- Leads air from a robot vacuum's dust bin to its fan, and carries the fan.
- Datum: robot's centre on the floor, y to the rear, z up, mm.
- Bin: a port of 72 × 14 mm, centred at x 0, z 37, in a wall at y 59.3. A 4 mm foam ring, 82 × 24 mm, seals it and should be squeezed by about a third.
- Fan: axis at (0, 100), a 32 mm inlet facing down at z 48. Its foam ring, 50 mm across and 3 mm thick, should be squeezed to 2 mm. Fan screws, 2.9 mm: (±27, 74), 140 g in all.
- Chassis: flat floor at z 24.4; screw bosses at (±37, 100), top at z 31.4.
- Room: 46 mm to each side at y 100, and y 133 at the rear.
- Suction 7 kPa. 60,000 a year.

The air has to turn from level to upward in about 20 mm of height. The chassis already has a flat floor there, so the duct needs none of its own: it is a hood, open below. That makes it a simple injection moulding in ABS, with 1.8 mm walls and one slide for the mouth. Suction helps to hold it down, since 7 kPa on its roof presses it toward the floor with about 27 N, but that doesn't seal it. The rim meets the floor just as the ears meet their bosses, so an error of 0.1 mm in either moulding can leave the ears bearing and the rim off the floor. Round its 240 mm a bare rim would then leak through 24 mm², as much as a 5.5 mm hole. So the hood is set in a 2 mm bead of neutral-cure silicone, laid on the floor under the whole rim. The bead's section is 3.1 mm², and such a gap under the 1.8 mm wall takes only 0.2 mm² of it. The silicone is an alkoxy type, since oxime types can crack the chassis's PC-ABS. What is pressed out in front of the flange is wiped off, to keep it from the bin and its foam. The hood must be cut free if it ever has to come off, but the fan still unscrews from above.

From above it is a funnel, 78 mm wide at the bin and rounded to a 30 mm radius about the fan's axis. The mouth is 71 × 13 mm, and the hole in the roof is 32 mm like the fan's inlet.

A flange round the mouth, with its face at y 62.0, squeezes the bin's foam to about 2.7 mm. The roof lies at z 46. Two bosses stand 2 mm above it, so the fan's screws pull down to a fixed height and can't crush the foam ring. Two ears reach the chassis bosses.

CAD program (FreeCAD, mm):

```python
"""Fan duct."""

import math
import FreeCAD as App
import Part
from FreeCAD import Vector

DRAFT = 1  # degrees, on moulded faces deeper than 3 that are given no other draft
LEAST_DRAFT = 0.6  # the hood's walls, its flange and the blocks under its ears
PILOT = 2.3
CLEAR = 3.3
BOSS = 6.6
SIDES = (1, -1)  # +x is the robot's left
PLATE = 2.4  # floors and decks
FLOOR_Z = 22
FLOOR_TOP = FLOOR_Z + PLATE
MOUNT_Z = FLOOR_TOP + 7  # top of the chassis's low bosses
MOUTH_HALF = 36
MOUTH_Z = (30, 44)
FAN_AT, FAN_R, FAN_DUCT_Y, FAN_DUCT_TOP, FAN_SEAT = (0, 100), 31, 62, 46, 2
FAN_SCREWS = [(s * 27, 74) for s in SIDES]
FAN_DUCT_SCREWS = [(s * 37, 100) for s in SIDES]


def polar(r, angle, about, z):
    return Vector(about[0] + r * math.cos(math.radians(angle)), about[1] + r * math.sin(math.radians(angle)), z)


def rect(x0, x1, y0, y1, z):
    return Part.makePolygon([Vector(x0, y0, z), Vector(x1, y0, z), Vector(x1, y1, z), Vector(x0, y1, z), Vector(x0, y0, z)])


def hull(circles, z):
    """The outline round circles (x, y, r), taken anticlockwise."""
    pairs = list(zip(circles, circles[1:] + circles[:1]))
    ways = [math.degrees(math.atan2(b[1] - a[1], b[0] - a[0]) - math.acos((a[2] - b[2]) / math.dist(a[:2], b[:2]))) for a, b in pairs]
    edges = []
    for k, (c, after) in enumerate(pairs):
        turn = (ways[k] - ways[k - 1]) % 360
        edges.append(Part.makeCircle(c[2], Vector(c[0], c[1], z), Vector(0, 0, 1), ways[k] - turn, ways[k]))
        edges.append(Part.makeLine(polar(c[2], ways[k], c, z), polar(after[2], ways[k], after, z)))
    return Part.Wire(edges)


def slot(a, b, width, start, end):
    outline = hull([(*a, width / 2), (*b, width / 2)], start)
    return Part.Face(outline).extrude(Vector(0, 0, end - start))


def narrowing(start, end, draft):
    return abs(end - start) * math.tan(math.radians(draft))


def drafted_hull(circles, start, end, draft=LEAST_DRAFT):
    """A solid that has the hull's outline at start, and narrows toward end."""
    d = narrowing(start, end, draft)
    return Part.makeLoft([hull(circles, start), hull([(x, y, r - d) for x, y, r in circles], end)], True, True)


def drafted_block(x0, x1, y0, y1, start, end, draft=LEAST_DRAFT):
    """A block that has the full rectangle at start, and narrows toward end."""
    d = narrowing(start, end, draft)
    x0, x1 = min(x0, x1), max(x0, x1)
    return Part.makeLoft([rect(x0, x1, y0, y1, start), rect(x0 + d, x1 - d, y0 + d, y1 - d, end)], True, True)


def cylinders(d, centres, start, end):
    return [Part.makeCylinder(d / 2, end - start, Vector(x, y, start)) for x, y in centres]


def fan_duct_plan(inset):
    half = MOUTH_HALF + 3 - inset
    return [(half - 3, FAN_DUCT_Y + 3 + inset, 3), (*FAN_AT, FAN_R - 1 - inset), (3 - half, FAN_DUCT_Y + 3 + inset, 3)]


wall = 1.8

# the hood; at assembly its rim is set in a 2 mm bead of silicone on the chassis's floor
hood = drafted_hull(fan_duct_plan(0), FLOOR_TOP, FAN_DUCT_TOP)
flange = drafted_block(-MOUTH_HALF - 5.5, MOUTH_HALF + 5.5, FAN_DUCT_Y - 0.1, FAN_DUCT_Y + 2.1, FLOOR_TOP, MOUTH_Z[1] + 5)
ears = [slot(p, (p[0] * 0.8, p[1]), 9, MOUNT_Z, MOUNT_Z + PLATE) for p in FAN_DUCT_SCREWS]
blocks = [drafted_block(s * 26, s * 33.2, FAN_AT[1] - 4.5, FAN_AT[1] + 4.5, MOUNT_Z, FLOOR_TOP) for s in SIDES]
part = hood.multiFuse([flange] + ears + blocks).removeSplitter()
part = part.cut(drafted_hull(fan_duct_plan(wall), FLOOR_TOP, FAN_DUCT_TOP - wall))

tip = BOSS / 2 - narrowing(FAN_DUCT_TOP, FAN_DUCT_TOP - 6, DRAFT)
bosses = [Part.makeCone(tip, BOSS / 2, 6, Vector(x, y, FAN_DUCT_TOP - 6)) for x, y in FAN_SCREWS]
bosses += cylinders(BOSS, FAN_SCREWS, FAN_DUCT_TOP, FAN_DUCT_TOP + FAN_SEAT)
part = part.multiFuse(bosses).removeSplitter()

holes = cylinders(PILOT, FAN_SCREWS, FAN_DUCT_TOP - 6, FAN_DUCT_TOP + FAN_SEAT)
holes += cylinders(CLEAR, FAN_DUCT_SCREWS, MOUNT_Z, MOUNT_Z + PLATE)
holes += cylinders(32, [FAN_AT], FAN_DUCT_TOP - wall, FAN_DUCT_TOP)

mouth = Part.makeBox(2 * MOUTH_HALF - 1, 4, MOUTH_Z[1] - MOUTH_Z[0] - 1, Vector(-MOUTH_HALF + 0.5, FAN_DUCT_Y - 1, MOUTH_Z[0] + 0.5))
mouth = mouth.makeFillet(3, [e for e in mouth.Edges if abs(e.Length - 4) < 0.001])

result = part.cut(holes + [mouth]).removeSplitter()
Part.show(result)
```
